The lower half of a cleaning robot's slide-in bin must hold 500 ml of dust and 400 ml of water, with its cover, show both levels and keep a pump and latch dry; 20,000 a year. From the middle of the bay's front edge on the chassis floor, X rearward and Y left, the bay is 168 mm wide, widens by 25° on each side and ends at the robot's round rim, 137 mm back; the cover meets the tub at Z 35 and closes the bin at Z 54. A duct 60 mm wide enters in front from Z 15 up, a filter, 64.5 × 46 × 20 mm with a soft foam frame, is squeezed into a 62 mm window in the left wall round X 33 from Z 5 up, a flap hangs on three pegs at X 42, Y −55, −41 and −27 over the floor outlet at X 24, Y −41, the pump, 15 mm across at its foot and 17 mm from 18 mm up, stands at X 107, the latch, 33 mm wide, sits in the rim from Z 26 up and is pressed down by 3.5 mm against a spring, and water drips at X 90, 4.4 mm below the floor, in a slot 10 mm wide that is open to the rear.

Both levels must show, so the tub is smoked clear ABS, injection moulded with 2 mm walls and 0.5° of draft. It fills the bay's wedge and forms the robot's rim at the rear.

A cross wall at X 72 parts dust from water. With the cover on, that gives about 600 ml in front and 430 ml behind. Pump and latch stand in a dry well, 36 mm wide, which is cut out of the water's room and open to the rim for the latch.

The seam has to hold water. A tongue 1.2 mm high, with an energy director on top that melts down to 0.3 mm, runs along the outer wall, the cross wall and the well, and so closes all round the water when the cover is welded on, except where a grommet seals a hose's hole.

The duct's opening and the filter's window are notches that reach up to the seam, so the mould needs no slides for them. Nor does the hose's hole need one: it is 5 mm across, and its middle lies 1.5 mm above the seam, at the top of tongue and director, so the tub holds only its lower half. With its middle on the seam, the tongue would lean in over it by up to 0.5 mm on each side, which would catch in the mould. Cutting the tongue away straight up there would let water into the dry well, as it leaves corners 2.9 mm from the hole's middle, and a round grommet, 5.5 mm across, reaches only 2.75 mm. The cover's designer is asked to let the cover's hole go straight up, 5 mm wide, for the 1.5 mm of tongue and director before it rounds over. The corners that this leaves lie on the dry side of the tongue, and the round grommet seals against the tongue below and the cover above. Over the flap the floor is raised by 2.2 mm, which leaves a recess for flap and gasket underneath. A spout carries the drip down to its place.

CAD program (FreeCAD, mm):

```python
"""Bin tub. Here X runs forward from the robot's wheel axle and Z up from the ground: the bay's front edge lies at X -36, the chassis floor at Z 12."""

import math
import FreeCAD as App
import Part
from FreeCAD import Vector

WALL = 2
DRAFT = 0.6
PORT_X, PORT_Y, PORT_LONG, PORT_WIDE = -60, -41, 30, 44
SKIN_R = 173.5
FLOOR_Z = 10
FLOOR_R = 152
HEM_Z = 21
FLOOR_TOP = FLOOR_Z + WALL
DRIP_X = -126
SPOUT_Z = 7.6
MOUTH_HALF = 30
MOUTH_FROM = 27
BIN_FRONT, BIN_FRONT_HALF, BIN_TAPER = -36, 84, 25
BIN_Z = FLOOR_TOP
BIN_SEAM = 47
DIVIDER_X, DRY_WELL_X, DRY_WELL_HALF = -108, -120, 18
LATCH_HALF, LATCH_FROM, LATCH_X, LATCH_TRAVEL = 16.5, 38, -159.6, 3.5
LATCH_SPRING_X = -165.5
LATCH_SEAT_Z = 24
FILTER_X, FILTER_WIDE, FILTER_FROM, FILTER_DEEP = -68.8, 62, 17, 20
TONGUE, DIRECTOR = 1.2, 0.3  # heights in the welded seam
FLAP_SEAT = BIN_Z + 2.2
FLAP_ROOT = PORT_X - PORT_LONG / 2 + 1.5
PUMP_X = -143
HOSE_X = -133


def cos(degrees):
    return math.cos(math.radians(degrees))


def tan(degrees):
    return math.tan(math.radians(degrees))


def bay_half(x):
    """Half width of the wedge-shaped bin."""
    return BIN_FRONT_HALF + (BIN_FRONT - x) * tan(BIN_TAPER)


FILTER_FRAME = App.Placement(Vector(FILTER_X, bay_half(FILTER_X), 0), App.Rotation(Vector(0, 0, 1), 90 - BIN_TAPER)).toMatrix()


def outline(points, z):
    """A closed polygon at height z."""
    return Part.makePolygon([Vector(x, y, z) for x, y in [*points, points[0]]])


def rect(x0, x1, y0, y1, z, r=0):
    """A rectangle at height z; r is its corner radius."""
    if not r:
        return outline([(x0, y0), (x1, y0), (x1, y1), (x0, y1)], z)
    up = Vector(0, 0, 1)
    return Part.Wire([
        Part.makeLine(Vector(x0 + r, y0, z), Vector(x1 - r, y0, z)),
        Part.makeCircle(r, Vector(x1 - r, y0 + r, z), up, 270, 360),
        Part.makeLine(Vector(x1, y0 + r, z), Vector(x1, y1 - r, z)),
        Part.makeCircle(r, Vector(x1 - r, y1 - r, z), up, 0, 90),
        Part.makeLine(Vector(x1 - r, y1, z), Vector(x0 + r, y1, z)),
        Part.makeCircle(r, Vector(x0 + r, y1 - r, z), up, 90, 180),
        Part.makeLine(Vector(x0, y1 - r, z), Vector(x0, y0 + r, z)),
        Part.makeCircle(r, Vector(x0 + r, y0 + r, z), up, 180, 270),
    ])


def prism(plan, z0, z1, lean=DRAFT):
    """The outline plan(grow, z) extruded from z0, where it has its size, to z1; its sides lean in by the draft angle."""
    if not lean:
        return Part.Face(plan(0, z0)).extrude(Vector(0, 0, z1 - z0))
    return Part.makeLoft([plan(0, z0), plan(-abs(z1 - z0) * tan(lean), z1)], True, True)


def block(x0, x1, y0, y1, z0, z1, lean=DRAFT, r=0):
    return prism(lambda grow, z: rect(x0 - grow, x1 + grow, y0 - grow, y1 + grow, z, r + grow if r else 0), z0, z1, lean)


def disc(d, at, z0, z1, lean=DRAFT):
    base, way, height = Vector(at[0], at[1], z0), Vector(0, 0, 1 if z1 > z0 else -1), abs(z1 - z0)
    if not lean:
        return Part.makeCylinder(d / 2, height, base, way)
    return Part.makeCone(d / 2, d / 2 - height * tan(lean), height, base, way)


def turned(points):
    """A section in (radius, z), revolved about Z."""
    profile = Part.makePolygon([Vector(r, 0, z) for r, z in [*points, points[0]]])
    return Part.Face(profile).revolve(Vector(0, 0, 0), Vector(0, 0, 1), 360)


def bay_plan(grow, z):
    """The wedge that the bin slides into, open to the rear."""
    front, rear, out = BIN_FRONT + grow, -190, grow / cos(BIN_TAPER)
    return outline([(rear, -bay_half(rear) - out), (front, -bay_half(front) - out), (front, bay_half(front) + out), (rear, bay_half(rear) + out)], z)


def bin_body(inset, z0, z1, lean=0):
    wedge = prism(lambda grow, z: bay_plan(grow - inset, z), z0, z1, lean)
    return wedge.common(disc(2 * (SKIN_R - inset), (0, 0), z0, z1, lean))


def bin_belly(inset):
    """The room above the bin's underside, which is flat out to FLOOR_R and rises from there to the robot's rim."""
    return turned([(0, BIN_Z + inset), (FLOOR_R - inset / 4, BIN_Z + inset), (SKIN_R + 4, HEM_Z + 1.9 + 1.1 * inset), (SKIN_R + 4, 80), (0, 80)])


def bin_rooms(z0, z1, lean=0, near=0, far=WALL):
    # Dust in front, water behind it, and a dry well for pump and latch. The walls reach from near to far, counted from the water's side
    inner, divider = bin_body(WALL - near, z0, z1, lean), DIVIDER_X - WALL / 2

    def well(grow, lean):
        return block(-190, DRY_WELL_X + grow, -DRY_WELL_HALF - grow, DRY_WELL_HALF + grow, z0, z1, lean)

    dust = inner.common(block(divider + far, 0, -150, 150, z0, z1, lean))
    water = inner.common(block(-190, divider + near, -150, 150, z0, z1, lean)).cut(well(WALL - near, -lean))
    dry = inner.common(well(WALL - far, lean))
    return [dust, water, dry]


def bin_seam(near, far, z0, z1):
    """A band in the welded seam that runs along the outer wall, the divider and the dry well, and so all round the water."""
    return bin_body(WALL - far, z0, z1).cut(bin_rooms(z0, z1, 0, near, far))


def gasket_room(grow, z0, z1, lean=0, ahead=0):
    """The room round the emptying flap."""
    return block(FLAP_ROOT - 9 - grow, PORT_X + PORT_LONG / 2 + 1 + grow + ahead, PORT_Y - PORT_WIDE / 2 - 1 - grow, PORT_Y + PORT_WIDE / 2 + 1 + grow, z0, z1, lean, 3 + grow)


def bin_windows():
    """Notches that open toward the seam: filter, latch and a hose."""
    past = BIN_SEAM + 2
    return [
        block(-4, 1, -FILTER_WIDE / 2, FILTER_WIDE / 2, FILTER_FROM, past, -0.5).transformed(FILTER_FRAME),
        block(-180, -169, -LATCH_HALF - 0.2, LATCH_HALF + 0.2, LATCH_FROM - LATCH_TRAVEL, past, -0.5),
        Part.makeCylinder(2.5, 4, Vector(HOSE_X, 1 - DRY_WELL_HALF, BIN_SEAM + TONGUE + DIRECTOR), Vector(0, -1, 0)),  # centred on the tongue's top, so that the tongue doesn't overhang it
    ]


FLAP_PEGS = [(FLAP_ROOT - 4.5, PORT_Y + y) for y in (-14, 0, 14)]

floor = BIN_Z + WALL
dust, water, dry = bin_rooms(BIN_SEAM, floor, 0.5)
rooms = dust.fuse([water, dry]).common(bin_belly(WALL))
rooms = rooms.cut([
    gasket_room(5.8, FLAP_SEAT + WALL, floor - 1, -20, 12),  # raised over the flap
    disc(6, (LATCH_SPRING_X, 0), LATCH_SEAT_Z, floor, -DRAFT),
    disc(3.7, (LATCH_SPRING_X, 0), LATCH_SEAT_Z, LATCH_SEAT_Z + 9),
    *[block(x - 0.6, x + 0.6, -7, 7, 33, floor, -0.5) for x in (LATCH_X - 0.8, LATCH_X + WALL + 0.8)],
    disc(17.6, (PUMP_X, 0), floor + 3, floor - 1, 0).cut(disc(15.2, (PUMP_X, 0), floor + 3, floor - 1, 0)),
    disc(3.4, (DRIP_X, 0), floor + 5, floor - 1, -DRAFT),
    # the filter is pushed in against these
    block(-FILTER_DEEP - 5, -FILTER_DEEP - 0.3, 0.5 - FILTER_WIDE / 2, 1.7 - FILTER_WIDE / 2, BIN_SEAM - 2, floor - 1, -0.5).transformed(FILTER_FRAME),
    block(DIVIDER_X, DIVIDER_X + 3.4, 92, 93.2, BIN_SEAM - 2, floor - 1, -0.5),
])

part = bin_body(0, BIN_SEAM, BIN_Z, 0.5).common(bin_belly(0))
part = part.fuse([
    bin_seam(0, 0.95, BIN_SEAM, BIN_SEAM + TONGUE),
    bin_seam(0.2, 0.75, BIN_SEAM + TONGUE, BIN_SEAM + TONGUE + DIRECTOR),  # energy director as welded; it is moulded with a point 0.3 higher
    disc(4.8, (DRIP_X, 0), BIN_Z, SPOUT_Z),  # the water drips off below the chassis
])
part = part.cut(rooms.Solids)
part = part.cut(bin_windows())
part = part.cut([
    block(BIN_FRONT - 3, BIN_FRONT + 1, -MOUTH_HALF, MOUTH_HALF, MOUTH_FROM, BIN_SEAM + 2, -0.5),
    gasket_room(3.8, BIN_Z, FLAP_SEAT),
])
port_long, port_wide = PORT_LONG / 2 - 3.5, PORT_WIDE / 2 - 3.5
part = part.cut([
    block(PORT_X + 0.5 - port_long, PORT_X + 0.5 + port_long, PORT_Y - port_wide, PORT_Y + port_wide, BIN_Z, floor + 3, 0, 0.5),
    *[disc(2.4, peg, BIN_Z, floor + 3, 0) for peg in FLAP_PEGS],
    disc(2.8, (DRIP_X, 0), SPOUT_Z, floor - 1),
    disc(2, (DRIP_X, 0), floor - 1, floor + 7),
    disc(2.6, (LATCH_SPRING_X, 0), LATCH_SEAT_Z - 1.5, BIN_Z, -DRAFT),
])

result = part.removeSplitter()
Part.show(result)
```
